- Last pinion in a micro servo's gear train; it turns the output wheel at a reduction of 4:1
- Datum: the pinion's lower end, z up, mm
- Runs on a fixed, hardened pin, 1.2 across, at up to 290 rpm, greased
- Output wheel: 32 teeth, module 0.3, 20 degrees, profile shift -0.5, teeth thinned by 0.03 for backlash, axis 6.0 away, z = 1.75 to 4.35
- Tooth load at stall: 102 N
- Must carry a separate steel wheel, 9.6 across and 1.5 thick, at z = 0 to 1.5, which brings in 0.14 N m
- Free height: z = -0.05 to 4.55
- The shop cannot hone bores under 3 mm
- 50,000 a year

A 4:1 reduction from 32 teeth means 8 teeth, and 102 N over 2.6 mm of face is 39 N/mm. That calls for hard flanks, so the pinion is turned from 16MnCr5, hobbed and case-hardened.

Eight teeth would be undercut below a profile shift of about 0.53, so I use 0.55. The tips are topped at 3.26 across.

The wheel is much larger than the pinion and would block the hob. The teeth therefore run the whole 4.45 length, and the lower 1.5 is turned down to 2.6 across. The wheel is pressed over these shortened teeth, which carry its torque without a key.

The bore is 1.22, for 0.02 of play on the pin, and leaves 0.38 mm of metal under the tooth roots. It is sized before hardening, since it cannot be honed afterwards.

The part in build123d (millimetres):

```python
"""Top pinion."""

from math import acos, cos, pi, radians, sin, tan
from build123d import *

UPPER_SEAM = 19.4
PIN_BOSS_H = 0.1
MODULE = 0.3  # in all four meshes, since the finer hobs of the first three are not stocked
PRESSURE_ANGLE = 20
PINION_SHIFT = 0.55
MOTOR_TEETH = 7
PINION_TEETH = 8
CENTRE_TEETH = 9
PINION_D = {MOTOR_TEETH: 2.94, PINION_TEETH: 3.26, CENTRE_TEETH: 3.57}  # topped to a land of a quarter module
LEAF_H = 0.2
BOTTOM_FACE, CENTRE_FACE, TOP_FACE, OUTPUT_FACE = 0.6, 0.8, 1.5, 2.6
WHEEL_GAP, COVER_GAP, END_PLAY, BREAK = 0.25, 0.2, 0.05, 0.1
RUN_PLAY = 0.02  # no bore under 3 can be honed, so the pinions' are sized before hardening, which moves them by about 0.002
BOTTOM_Z = UPPER_SEAM + PIN_BOSS_H + END_PLAY
CENTRE_Z = BOTTOM_Z + BOTTOM_FACE + WHEEL_GAP
TOP_Z = CENTRE_Z + CENTRE_FACE + WHEEL_GAP
OUTPUT_Z = TOP_Z + TOP_FACE + WHEEL_GAP
CHAMBER_TOP = OUTPUT_Z + OUTPUT_FACE + COVER_GAP
TOP_PINION_L = CHAMBER_TOP - 2 * END_PLAY - TOP_Z
PIN_D = 1.2


def polar(r, angle):
    return r * cos(angle), r * sin(angle)


def turned(profile):
    """A half section of (radius, z) points, to be revolved about z."""
    with BuildSketch(Plane.XZ, mode=Mode.PRIVATE) as section:
        Polygon(*profile, align=None)
    return section.sketch


def tooth_gaps(teeth, shift, backlash, tip_d):
    """The gaps between involute teeth, with a tooth on +x."""
    alpha = radians(PRESSURE_ANGLE)
    base_r, root_r = MODULE * teeth / 2 * cos(alpha), MODULE * (teeth / 2 + shift - 1.25)
    half_tooth = (pi / 2 + 2 * shift * tan(alpha) - backlash / MODULE) / teeth + tan(alpha) - alpha
    radii = [base_r + (tip_d / 2 + 0.01 - base_r) * (k / 4) ** 2 for k in range(5)]
    flank = [(r, pi / teeth - half_tooth + tan(acos(base_r / r)) - acos(base_r / r)) for r in radii]
    with BuildSketch(mode=Mode.PRIVATE) as gap:
        with BuildLine():
            for side in (-1, 1):
                Spline([polar(r, side * angle) for r, angle in flank])
                Line(polar(radii[-1], side * flank[-1][1]), (radii[-1] + MODULE, 0))
            ThreePointArc(polar(base_r, -flank[0][1]), (root_r, 0), polar(base_r, flank[0][1]))
        make_face()
    with BuildSketch(mode=Mode.PRIVATE) as gaps:
        with PolarLocations(0, teeth, start_angle=180 / teeth):
            add(gap.sketch)
    return gaps.sketch


def leaf_seat_d(teeth):
    return MODULE * teeth + LEAF_H


def pinion(teeth, length, seat):
    """A pinion whose lower end is turned down as the seat of its wheel."""
    tip, leaf = PINION_D[teeth] / 2, leaf_seat_d(teeth) / 2
    with BuildPart(mode=Mode.PRIVATE) as gear:
        revolve(turned([(0, 0), (leaf - BREAK, 0), (leaf, BREAK), (leaf, seat), (tip, seat), (tip, length - BREAK), (tip - BREAK, length), (0, length)]), Axis.Z)
        extrude(tooth_gaps(teeth, PINION_SHIFT, 0, PINION_D[teeth]), length, mode=Mode.SUBTRACT)
    return gear.part


with BuildPart() as gear:
    add(pinion(PINION_TEETH, TOP_PINION_L, TOP_FACE))
    Hole((PIN_D + RUN_PLAY) / 2)

result = gear.part
```
